Upper half of a small drone's folding arm. It closes the arm over the leads and holds the top of the motor.

Datum: the fold's pivot axis, the arm's centreline and the joint with the lower half (height 0).

- Lower half's outline at the joint: radius 6.9 round the pivot, a beam 11.6 wide, radius 7.7 at 27.1, radius 11.4 at 38.5.
- Its holes for 1.4 x 4 screws: (8.6, ±3.2) and (45.7, 0); heads seat 1.2 below the joint.
- Pivot post: 5.8 diameter. The body's seat is 4.2 above the joint.
- Motor: 8.5 diameter at 27.7, top at height 13.9; it sheds about 1.5 W.
- Bearing tower: 6.2 diameter at 38.5, up to 8.7. The rotor's hub starts at 9.1, the blades at 16.2.
- Four thin leads leave at the pivot while the arm swings 126.5 degrees.
- Load: 10 N sideways at 38.5, shared with the lower half.
- Left and right arms have the same joint. 400,000 a year.

One shape for left and right arms means one tool, so the cover is symmetrical about the arm's centreline. It is injection-moulded ABS with 1 mm walls. Screwed to the lower half, it makes the beam a closed box against the sideways push.

- **Motor tube:** it rises to 14.9, under the blades. Four ribs centre the can's upper end, and a lip over the can keeps it from rising. Each rib nips the can by 0.02 mm at its top; with the ribs' faces 0.017 mm farther from the motor's axis, the nip would be only 0.003 mm, a bare touch. Slots 4 mm wide on both sides let heat out, and a narrower one lets the motor's leads out. All are open at the top, so the mould forms them without side cores.
- **Root:** a 6 mm bore turns on the post. The wall on the pivot's far side is cut away so the leads stay clear through the swing, and two round posts end the opening without a sharp edge.
- **Bosses:** three, 3.4 mm across with 1.1 mm pilot holes, take the screws. The two on the beam are tied to its side walls.

The part in CadQuery (millimetres):

```python
"""Arm cover. The pivot's axis is z, the arm runs along +x, and the joint with the lower half lies at z = 36.5."""

import math
import cadquery as cq

THIN = 1.0  # wall
DRAFT, PIN_DRAFT, SHUT_DRAFT = 1.0, 0.6, 3.0
SMALL = dict(d=1.4, length=4, head=2.7, pilot=1.1, clear=1.6, sink=2.9, boss=3.4)  # thread-forming screws
TIP_ROOM = 0.55  # pilot hole under a screw's tip
ARM = 38.5
SEAM = 36.5  # height of the joint with the lower half
ARM_TOP = 40.6
POST_D = 5.8
POST_PLAY = 0.2
ROOT_R, SLEEVE_D = 6.9, 7.8
WINDOW_X, WINDOW_END = 2, (5.65, 1.4)  # the leads' window in an arm's root, and the y and diameter of its round ends
BEAM_HALF, BEAM_FACE, BEAM_BAND, BEAM_BLEND = 5.8, 4.9, 1.8, 0.7
MODULE = 0.3
PINION_TEETH = 9
GEAR_TEETH = 63
MOTOR_X = ARM - MODULE * (PINION_TEETH + GEAR_TEETH) / 2  # the motor stands in the small lobe, a little toward the rotor
POD_R, LOBE_R, POD_TOP, TUBE_TOP, TUBE_TOP_R = 11.4, 7.7, 45.2, 51.4, 6.2
LOBE_X = ARM - POD_R  # the small lobe is centred on the large one's rim
DECK_Z = 29.4
COVER_SEAT = SEAM - 1.2  # of the cover's screws
BEAM_SCREWS, POD_SCREW = [(8.6, s * 3.2) for s in (1, -1)], (ARM + 7.2, 0)  # pod screw
TUBE_SLOT, TUBE_SLOT_Z, WIRE_SLOT, WIRE_SLOT_Z = 4, 45.4, 2.2, 47.5
MOTOR_D = 8.5
MOTOR_L = 20
MOTOR_Z = DECK_Z + THIN
MOTOR_RIBS, MOTOR_RIB_Z, MOTOR_NIP = (45, 140, 220, 315), 44.9, 0.02  # they centre the can's upper end in the cover
TOWER_D = 6.2


def lean(height, draft=DRAFT):
    return abs(height) * math.tan(math.radians(draft))


def oblong(x0, x1, y0, y1, z, inset=0):
    """A rectangle at height z, its sides moved inward."""
    middle = ((x0 + x1) / 2, (y0 + y1) / 2, z)
    return cq.Workplane("XY", origin=middle).rect(abs(x1 - x0) - 2 * inset, abs(y1 - y0) - 2 * inset).val()


def stack(sections):
    """Straight faces from outline to outline."""
    return cq.Workplane(obj=cq.Solid.makeLoft(sections, True))


def prism(sides, start, end, draft):
    """The rectangle holds at start; with a positive draft it shrinks toward end."""
    return stack([oblong(*sides, start), oblong(*sides, end, lean(end - start, draft))])


def peg(at, start, end, d):
    """A round boss, d across at start and wider toward end."""
    r = d / 2
    return cq.Workplane(obj=cq.Solid.makeCone(r, r + lean(end - start, PIN_DRAFT), end - start, cq.Vector(*at, start)))


def bore(at, start, end, d):
    return cq.Workplane("XY", origin=(*at, start)).circle(d / 2).extrude(end - start)


def turned(profile, x=0):
    """A profile (radius, z), turned about an upright axis."""
    return cq.Workplane("XZ", origin=(x, 0, 0)).polyline(profile).close().revolve(360, (0, 0, 0), (0, 1, 0))


def beam(wall):
    """Half of the eight-sided beam, from the seam to its upper face."""
    start = SEAM - bool(wall)
    side = [
        (BEAM_HALF - wall + lean(start - SEAM, SHUT_DRAFT), start),
        (BEAM_HALF - wall - lean(BEAM_BAND, SHUT_DRAFT), SEAM + BEAM_BAND),
        (BEAM_FACE - wall * 0.8, ARM_TOP - wall),
    ]
    return cq.Workplane("YZ").polyline(side + [(-y, z) for y, z in reversed(side)]).close().extrude(LOBE_X)


def drum(x, r, face, wall, edge=0):
    """A round lobe from the seam to its upper face."""
    start, end = SEAM - bool(wall), face - wall
    lobe = turned([(0, start), (r - wall + lean(start - SEAM), start), (r - wall - lean(end - SEAM), end), (0, end)], x)
    return lobe.faces(">Z").edges().fillet(max(edge - wall, 0.3)) if edge else lobe


def cover_room(wall):
    """With no wall, the cover's outside."""
    start = SEAM - bool(wall)
    tube = turned([
        (0, start),
        (LOBE_R - wall + lean(start - SEAM), start),
        (LOBE_R - wall - lean(POD_TOP + 1 - SEAM), POD_TOP + 1 - wall / 4),
        (TUBE_TOP_R - wall * 0.9, TUBE_TOP - wall * 0.92),
        (0, TUBE_TOP - wall * 0.92),
    ], LOBE_X)
    neck = beam(wall).union(tube)
    if not wall:
        # the beam runs into the motor's lobe with a fillet
        joint = cq.selectors.BoxSelector((LOBE_X - 9, -6, SEAM + 0.1), (LOBE_X - 3, 6, ARM_TOP + 0.4))
        neck = neck.edges(joint).fillet(BEAM_BLEND)
    return neck.union(drum(0, ROOT_R, ARM_TOP, wall)).union(drum(ARM, POD_R, POD_TOP, wall, 1.5))


def root_bore():
    r = (POST_D + POST_PLAY) / 2
    return turned([
        (0, ARM_TOP + 1),
        (r + 0.3, ARM_TOP + 1),
        (r + 0.3, ARM_TOP),
        (r, ARM_TOP - 0.3),
        (r + lean(ARM_TOP - SEAM, PIN_DRAFT), SEAM - 0.3),
        (0, SEAM - 0.3),
    ])


def motor_rib(angle):
    """It leads the can in and nips its upper end."""
    top, nip = MOTOR_Z + MOTOR_L, MOTOR_D / 2 - MOTOR_NIP

    def face(z, lead=0):
        # the draft runs on past the can's top, where the nip is full
        return oblong(nip + lead, LOBE_R + 1, -0.5, 0.5, z, math.copysign(lean(top - z, PIN_DRAFT), top - z))

    rib = stack([face(MOTOR_RIB_Z, 0.5), face(MOTOR_RIB_Z + 1), face(TUBE_TOP)])
    return rib.rotate((0, 0, 0), (0, 0, 1), angle).translate((MOTOR_X, 0, 0))


cover_screws = [*BEAM_SCREWS, POD_SCREW]
inside = cover_room(THIN / 2)
cover = cover_room(0).cut(cover_room(THIN))

# The leads leave the root here, clear of both its ends at every angle of the fold.
cover = cover.cut(prism((-9, WINDOW_X, -8, 8), SEAM - 0.5, ARM_TOP - THIN - 0.2, SHUT_DRAFT))
for s in (1, -1):
    cover = cover.union(peg((WINDOW_X, s * WINDOW_END[0]), SEAM, ARM_TOP - THIN / 2, WINDOW_END[1]))

for angle in MOTOR_RIBS:
    cover = cover.union(motor_rib(angle).intersect(inside))
cover = cover.union(peg((0, 0), SEAM, ARM_TOP - THIN / 2, SLEEVE_D + 0.1))
for at in cover_screws:
    cover = cover.union(peg(at, SEAM, POD_TOP, SMALL["boss"]).intersect(inside))
for x, y in BEAM_SCREWS:
    cover = cover.union(prism((x - 1.3, x + 1.3, y, 2 * y), SEAM, ARM_TOP, -PIN_DRAFT).intersect(inside))

# tube slots
cover = cover.cut(prism((LOBE_X - TUBE_SLOT / 2, LOBE_X + TUBE_SLOT / 2, -9, 9), TUBE_SLOT_Z, TUBE_TOP + 1, -SHUT_DRAFT))
cover = cover.cut(prism((LOBE_X - 9, LOBE_X, -WIRE_SLOT / 2, WIRE_SLOT / 2), WIRE_SLOT_Z, TUBE_TOP + 1, -SHUT_DRAFT))

cover = cover.cut(bore((LOBE_X, 0), TUBE_TOP - 2, TUBE_TOP + 1, MOTOR_D - 1.7))  # the lip that is left keeps the motor down
cover = cover.cut(bore((ARM, 0), POD_TOP - 2, POD_TOP + 1, TOWER_D + 0.15))
cover = cover.cut(root_bore())
for at in cover_screws:
    # the blind hole that a screw forms its thread in; its head bears at COVER_SEAT
    cover = cover.cut(bore(at, SEAM - 0.1, COVER_SEAT + SMALL["length"] + TIP_ROOM, SMALL["pilot"]))

result = cover
```
